When a circuit breaker opens, an arc burns between its contacts. A stack of seven of these plates must draw it in and split it into short arcs. Sizes are from the contact arm's pivot, outwards, and from the pole's mid-plane, to each side.

- The arm is 4 mm thick and ends 23 mm from the pivot. It sweeps past every plate in the stack.
- An insulating holder grips each plate on both sides, in slots 0.8 mm wide. They run from 20 to 25 mm out, between 4.43 and 6.57 mm to each side. Between its cheeks the arc has a way 6.6 mm wide.
- Plates follow each other at 2.1 mm pitch.
- Room ends 30.2 mm out and 6.7 mm to each side.
- The plate must attract the arc magnetically, survive faults of up to 25 kA and not rust in storage.
- 8,400,000 a year.

Soft steel DC01 does the magnetic work, and more than eight million a year calls for a progressive die. The sheet is 0.8 mm, to suit the slots, which leaves 1.3 mm between plates for each short arc.

The plate is 10 × 13.2 mm with a notch open towards the contacts. Two legs, 2.2 mm wide and 5.6 mm long, enter the holder by 5 mm. They are 0.06 mm wider than the slots, so that a plate can simply be pressed in and stay. The shoulders beside the legs stand 25.6 mm out. At 25 mm, where the slots end, the 0.5 mm rounding between each leg and its shoulder would strike the square edge of the slot's mouth, and could hold the plate 0.5 mm out, where the room behind it is only 0.2 mm. Now the roundings start 0.1 mm clear of the slots, and the plate goes home until its leg tips meet the slots' ends at 20 mm. With the legs inside the insulating cheeks, the passing arm sees no steel beside it.

Between the legs the notch narrows to a shallow V, which ends 27 mm out, 4 mm beyond the arm's tip. Steel on both sides pulls the arc into it. The 3 mm left behind the V joins the two sides.

All corners are rounded to 0.5 mm, and nickel plating keeps off rust.

The part in build123d (millimetres):

```python
"""Arc plate."""

from build123d import *

PLATE_T = 0.8
PLATE_SPAN = (20, 25, 30)
PLATE_LEG = (4.4, 6.6)
HOLDER_GAP = 3.3
SHOULDER_GAP = 0.6  # from the holder's slots, to clear the roundings beside the legs


def outline(points, r=0):
    """A polygon with rounded corners. A corner is a point, or (point, its own radius)."""
    corners = [(p, r) if isinstance(p, Vector) or isinstance(p[0], (int, float)) else p for p in points]
    with BuildSketch() as s:
        Polygon(*[Vector(p) for p, _ in corners], align=None)
        for p, radius in corners:
            if radius:
                fillet(s.vertices().sort_by_distance(Vector(p))[0], radius)
    return s.face() if s.face().normal_at().Z > 0 else -s.face()


(toe, shoulder, end), (inner, outer) = PLATE_SPAN, PLATE_LEG
leg = [(shoulder + SHOULDER_GAP, HOLDER_GAP), (shoulder + SHOULDER_GAP, inner), (toe, inner), (toe, outer), (end, outer)]
with BuildPart() as p:
    extrude(outline([(shoulder + 2, 0), *leg, *[(a, -x) for a, x in leg[::-1]]], 0.5), PLATE_T / 2, both=True)

result = p.part
```
